The wheeled base of a restaurant robot needs a smooth painted cover, 120 a year, that lifts off upward, once the torso and skirt are off, without unplugging anything more, is wiped daily and keeps at least 20 mm off the floor within a 700 mm square. From the floor midway between the drive wheels (x sideways, y back), it rests on four 40 mm wide steel posts at (±135, ±132), 266 mm high, under a skirt whose flange lies at 270 mm, has a 290 x 244 mm opening and sends four 13 mm nut heads down to the posts; inside, the chassis reaches x = ±281, and controls with 28, 16, 16 and 28 mm bezels face back at x = 54, 20, -20 and -54, 154 mm high. A 200 N kick may strike the front, where steel-backed contact strips stand 72 mm high at x = 0 and ±125, y = -248, with another behind at y = 351, and a light bump must press them. Sonars on the same steel look out under the rim, up to 30 degrees above level, so the rim must stay 28 mm high in front of them.

At 120 a year a single forming tool suits a shell this size. I vacuum-form it from 8 mm ABS, blown to a bubble first so that the deep draw thins it evenly, to about 4 mm. The walls lean inward toward the top, which frees the cover from the tool.

The cover is 588 wide, 617 deep and 242 high, with its rim 28 mm off the floor, just above the sonars' beams. The bottom edge is free, so a bump bends it the 2 mm to the contact strips, and a kick ends on the steel behind them.

The top is routed flat to 3.9 mm, and paint makes up the rest of the 4 mm. Holes of 14 mm let the nut heads through to the posts, so the screws clamp steel on steel and the ABS can't creep loose. The top opening matches the skirt's.

Four windows in the back, 8 mm larger than the bezels, leave the controls on the chassis when the cover lifts.

The part in CadQuery (millimetres):

```python
"""Base cover."""

import math
import cadquery as cq

PAINT_T = 0.1
RIM_Z, HEM_Z = 28, 270
BASE_WALL = 4
BASE_ROWS = [(RIM_Z, 294, 257, 360, 4.8), (110, 289, 252, 354, 4.8), (185, 285, 244, 320, 4.6), (228, 279, 230, 276, 4.3),
             (253, 268, 210, 236, 3.9), (266, 252, 187, 200, 3.5), (HEM_Z, 232, 164, 164, 3.3)]
OPENING = (290, 244, 40)                    # in the base's top and the hem: width, depth, corner
RIVET_NUTS = {4: (6, 7.5, 6), 6: (9, 13, 8)}        # by thread: hole, head, length behind the wall when set
WINDOW_Z, WINDOW_PLAY = 154, 8              # holes in the base's back, round the controls
HEM_SCREWS = [(x, y) for x in (135, -135) for y in (132, -132)]
HEM_PLAY = 1
SWITCH_Y = 319
CONTROLS = {"Main switch": (54, (22, 28, 5, 32)), "Fuse holder": (20, (12, 16, 5, 34)), "Charge socket": (-20, (12, 16, 4, 20)), "Gauge": (-54, (22, 28, 3, 28))}


def even(rows, count):
    """Rows at even steps, on curves that pass through the given ones and never overshoot them."""
    steps = [math.hypot(b[0] - a[0], max(abs(v - u) for u, v in zip(a[1:], b[1:]))) for a, b in zip(rows, rows[1:])]
    rates = [[(v - u) / h for u, v in zip(a, b)] for a, b, h in zip(rows, rows[1:], steps)]
    slopes = [rates[0], *([2 * p * q / (p + q) if p * q > 0 else 0 for p, q in zip(a, b)] for a, b in zip(rates, rates[1:])), rates[-1]]
    out = []
    for i in range(count):
        s, k = i * sum(steps) / (count - 1), 0
        while k < len(steps) - 1 and s > steps[k]:
            s, k = s - steps[k], k + 1
        t, h = s / steps[k], steps[k]
        out.append(tuple((1 + 2 * t) * (1 - t) ** 2 * a + t * (1 - t) ** 2 * h * p + t * t * (3 - 2 * t) * b + t * t * (t - 1) * h * q
                         for a, b, p, q in zip(rows[k], rows[k + 1], slopes[k], slopes[k + 1])))
    return out


def squircle(n, count):
    """Points round |u|^n + |v|^n = 1, beginning at +v."""
    turns = [2 * math.pi * k / count + math.pi / 2 for k in range(count)]
    return [(math.cos(t) / r, math.sin(t) / r) for t in turns for r in [(abs(math.cos(t)) ** n + abs(math.sin(t)) ** n) ** (1 / n)]]


def ring(points):
    return cq.Wire.assembleEdges([cq.Edge.makeSpline(points, periodic=True, parameters=list(range(len(points) + 1)))])


def reach(v, front, back):
    return v * ((back + front) / 2 + (back - front) / 2 * math.tanh(3 * v) / math.tanh(3))


def level(row, count=32):
    z, half, front, back, n = row
    return [cq.Vector(half * u, reach(v, front, back), z) for u, v in squircle(n, count)]


def inset(rows, wall, count=32):
    """The points of each row, moved in by wall, square to the skin. The first and last rows stay flat."""
    grid, out = [level(row, count) for row in rows], []
    for i, points in enumerate(grid):
        below, above = grid[max(i - 1, 0)], grid[min(i + 1, len(grid) - 1)]
        moved = [p - (points[(j + 1) % count] - points[j - 1]).cross(above[j] - below[j]).normalized() * wall for j, p in enumerate(points)]
        z = sum(p.z for p in moved) / count
        out.append([cq.Vector(p.x, p.y, z) for p in moved] if i in (0, len(grid) - 1) else moved)
    return out


def run_on(rows, by):
    """The first row carried on downward by that much."""
    return tuple(a + (a - b) * by / (rows[1][0] - rows[0][0]) for a, b in zip(rows[0], rows[1]))


def base_body(wall=0.0, below=12):
    """The base cover's skin or the room inside it, running on below the rim."""
    grid = inset(even([run_on(BASE_ROWS, below), *BASE_ROWS[1:]], 26), wall, 48)
    grid[-1] = [cq.Vector(p.x, p.y, HEM_Z - wall) for p in grid[-1]]
    return cq.Workplane(obj=cq.Solid.makeLoft([ring(points) for points in grid]))


def opening_sketch(d):
    """The service opening that the base cover and the hem share, and four holes for the hem's nuts."""
    width, depth, corner = OPENING
    return (
        cq.Sketch()
        .rect(width, depth)
        .vertices()
        .fillet(corner)
        .reset()
        .push(HEM_SCREWS)
        .circle(d / 2)
        .reset()
    )


# the skirt's seat is faced, so that the hem's nuts take the screws' force
room = cq.Workplane("XY", origin=(0, 0, RIM_Z)).rect(800, 900).extrude(HEM_Z - PAINT_T - RIM_Z)

opening = (
    cq.Workplane("XY", origin=(0, 0, HEM_Z))
    .placeSketch(opening_sketch(RIVET_NUTS[6][1] + HEM_PLAY))
    .extrude(10, both=True)
)

windows = cq.Workplane("XZ", origin=(0, SWITCH_Y + 40, WINDOW_Z))
for x, (_, bezel, *_) in CONTROLS.values():
    windows = windows.moveTo(x, 0).circle((bezel + WINDOW_PLAY) / 2)
windows = windows.extrude(50)

result = (
    base_body()
    .cut(base_body(BASE_WALL, 20))
    .intersect(room)
    .cut(opening)
    .cut(windows)
)
```
